This cushion lies between the wearer's right hip and the belt's plastic backing on a wearable back support. Positions are backward and upward from the hip axis, along the backing.

- The backing is 1.5 mm thick and reaches from -112 to 178 mm and from -63 to 106 mm. From 27 mm back it makes a quarter turn round the body, 120.6 mm long at 76 mm inner radius. In front it curls in by 55° at 40.5 mm inner radius. This curl starts 27 mm forward at the hip axis's height, along a line whose top leans 29° forward.
- Four screw heads stand 3.2 mm in from it, on 10 mm flanges, at (±8, 15) and (±8, -20). A rivet head, 7 mm wide, is at (21, 35).
- Two 4 mm cap rivets hold the cushion, at (8, -43) and (160, 30). Their caps are 11 mm wide and 1.3 mm thick, and clamp backing and cushion to 10 mm together.
- No screw head may come within 5 mm of the wearer, nor the backing's edge touch him.
- It gets sweat and a full shift's wear. The yearly number is 800.

An even layer of cushion on a curved backing can be cut flat and formed warm. It is cloth-faced foam, 10 mm thick, so the 3.2 mm heads lie 6.8 mm below its face while nothing presses on it. Under the belt's pressure the foam may give 1.8 mm, or 18%, before a head comes within 5 mm of the wearer. Its grade is not set yet, and must be firm enough for that.

The outline stands past the backing's edge all round, and much further down behind the hip, so that this edge can't touch the wearer. Both curves are formed to fit inside the backing: a 66 mm inner radius for the quarter turn and 30.5 mm for the front flap.

The foam runs on the inside of the turn, so its path is shorter: 111.5 mm at mid-thickness, against 120.6 for the backing. The rear rivet's hole is therefore cut at 151 mm in the flat, not at 160, and the two line up once formed.

Holes of 11 mm clear the four flanges and the rivet head. The cap rivets get 5 mm holes, small enough for their caps to hold the foam. The inner caps sink in until they lie 0.2 mm below its face, but only while nothing presses on it. Once the foam gives 1.8 mm, they stand 1.6 mm proud and press on the wearer. So these two rivets must change to shorter ones, which clamp backing and cushion to 7 mm: their caps then lie 3.2 mm below the face, and still 1.4 mm when the foam has given 1.8 mm.

CAD program (FreeCAD, mm):

```python
"""Right hip pad, drawn as the left one and mirrored at the end.

The lists below count x backward from the hip axis; in the finished pad x runs forward. y is up, and z runs outward from the face on the wearer.
"""

import math
import FreeCAD as App
import Part
from FreeCAD import Vector

PAD_BUSH_FLANGE = 10
MOUNT_SCREWS = [(-8, 15), (8, 15), (-8, -20), (8, -20)]
ARM_RIVET = (21, 35)
HIP_PLATE_T, HIP_PAD_T = 1.5, 10
PLATE_RIVETS = [(8, -43), (160, 30)]
HIP_PAD_OUTLINE = [(44, 53, 25), (-30, 54, 40), (-126, 60, 22), (-126, -6, 18), (-70, -36, 60), (-12, -72, 8), (70, -50, 100), (174, -40, 26), (178, 64, 40), (148, 121, 26), (89, 110, 40)]
FRONT_ROLL, FRONT_R, FRONT_HEADING, FRONT_CURL = -27, 42, 209, 55  # where the front flap starts to curl, the radius of the hip plate's (the backing's) outer face there, the way across the bend, and how far it is formed
REAR_ROLL, REAR_R = 27, 66
RIVET_D = 4


def outline(corners):
    """A flat face through corners (x, y, radius), each rounded by its radius."""
    points, turns = [Vector(x, y, 0) for x, y, _ in corners], []
    for k, (*_, radius) in enumerate(corners):
        corner = points[k]
        back = (points[k - 1] - corner).normalize()
        ahead = (points[(k + 1) % len(points)] - corner).normalize()
        half = back.getAngle(ahead) / 2
        reach = radius / math.tan(half)
        middle = corner + (back + ahead).normalize() * (radius / math.sin(half) - radius)
        turns.append((corner + back * reach, middle, corner + ahead * reach))
    edges = []
    for (start, middle, end), following in zip(turns, turns[1:] + turns[:1]):
        if (end - start).Length > 1e-6:
            edges.append(Part.Arc(start, middle, end).toShape())
        if (following[0] - end).Length > 1e-6:
            edges.append(Part.makeLine(end, following[0]))
    return Part.Face(Part.Wire(edges))


def allowance(angle, radius, thickness):
    return math.radians(angle) * (radius + 0.5 * thickness)


def shift(x, y, z):
    return App.Placement(Vector(x, y, z), App.Rotation())


def folded(sheet, thickness, bends, apart=2):
    """A flat sheet on z = 0, bent toward -z along bends (roll, heading, angle, radius) that lead away from the origin; a bend's sections lie so far apart."""
    beyond = Part.makeBox(500, 1000, thickness + 2, Vector(0, -500, -1))

    def open_faces(solid, joints):
        """The faces of a panel, without those where it meets a bend."""
        return [f for f in solid.Faces
                if all(abs(joint.inverse().multVec(f.CenterOfMass).x) > 1e-3 for joint in joints)]

    base, starts, faces = sheet, [], []
    for roll, heading, angle, radius in bends:
        width = allowance(angle, radius, thickness)
        start = App.Placement(Vector(roll, 0, 0), App.Rotation(Vector(0, 0, 1), heading))
        end = start * shift(width, 0, 0)

        def swing(share):
            """Where the start line's frame goes at that share of the way through the bend."""
            turn = App.Placement(Vector(0, 0, 0), App.Rotation(Vector(0, 1, 0), share * angle))
            return start * shift(0, 0, -radius) * turn * shift(0, 0, radius)

        def across(share):
            ruler = start * shift(share * width, 0, thickness / 2)
            chord = sheet.common(Part.makeLine(ruler.multVec(Vector(0, -500, 0)), ruler.multVec(Vector(0, 500, 0))))
            hits = [ruler.inverse().multVec(v.Point).y for v in chord.Vertexes]
            low, high = min(hits), max(hits)
            corners = [(0, low, 0), (0, high, 0), (0, high, thickness), (0, low, thickness), (0, low, 0)]
            place = swing(share)
            return Part.makePolygon([place.multVec(Vector(*c)) for c in corners])

        base = base.cut(beyond.transformed(start.toMatrix()))
        starts.append(start)

        steps = max(6, round(angle / 15), round(width / apart))
        sections = [across(n / steps) for n in range(steps + 1)]
        faces += Part.makeLoft(sections, False, False, False, 8).Faces

        flap = sheet.common(beyond.transformed(end.toMatrix()))
        place = (swing(1) * end.inverse()).toMatrix()
        faces += [f.transformed(place) for f in open_faces(flap, [end])]

    skin = Part.Compound(open_faces(base, starts) + faces)
    skin.sewShape()
    solid = Part.Solid(skin.Shells[0])
    if solid.Volume < 0:
        solid.reverse()
    return solid


HIP_PAD_BENDS = [
    (FRONT_ROLL, FRONT_HEADING, FRONT_CURL, FRONT_R - HIP_PLATE_T - HIP_PAD_T),
    (REAR_ROLL, 0, 90, REAR_R),  # the quarter turn from the hip to the small of the back
]


def hip_pad_flat():
    # their heads lie deep in the pad
    holes = [(x, y, PAD_BUSH_FLANGE / 2 + 0.5) for x, y in MOUNT_SCREWS + [ARM_RIVET]]
    plate_curl = allowance(90, REAR_R + HIP_PAD_T, HIP_PLATE_T)
    pad_curl = allowance(90, REAR_R, HIP_PAD_T)
    front, rear = PLATE_RIVETS
    for x, y in (front, (rear[0] - plate_curl + pad_curl, rear[1])):
        holes.append((x, y, (RIVET_D + 1) / 2))
    flat = outline(HIP_PAD_OUTLINE).extrude(Vector(0, 0, HIP_PAD_T))
    return flat.cut([Part.makeCylinder(r, HIP_PAD_T + 2, Vector(x, y, -1)) for x, y, r in holes])


def make_left_hip_pad():
    return folded(hip_pad_flat(), HIP_PAD_T, HIP_PAD_BENDS, apart=1)


piece = make_left_hip_pad()

result = piece.mirror(Vector(0, 0, 0), Vector(1, 0, 0))
Part.show(result)
```
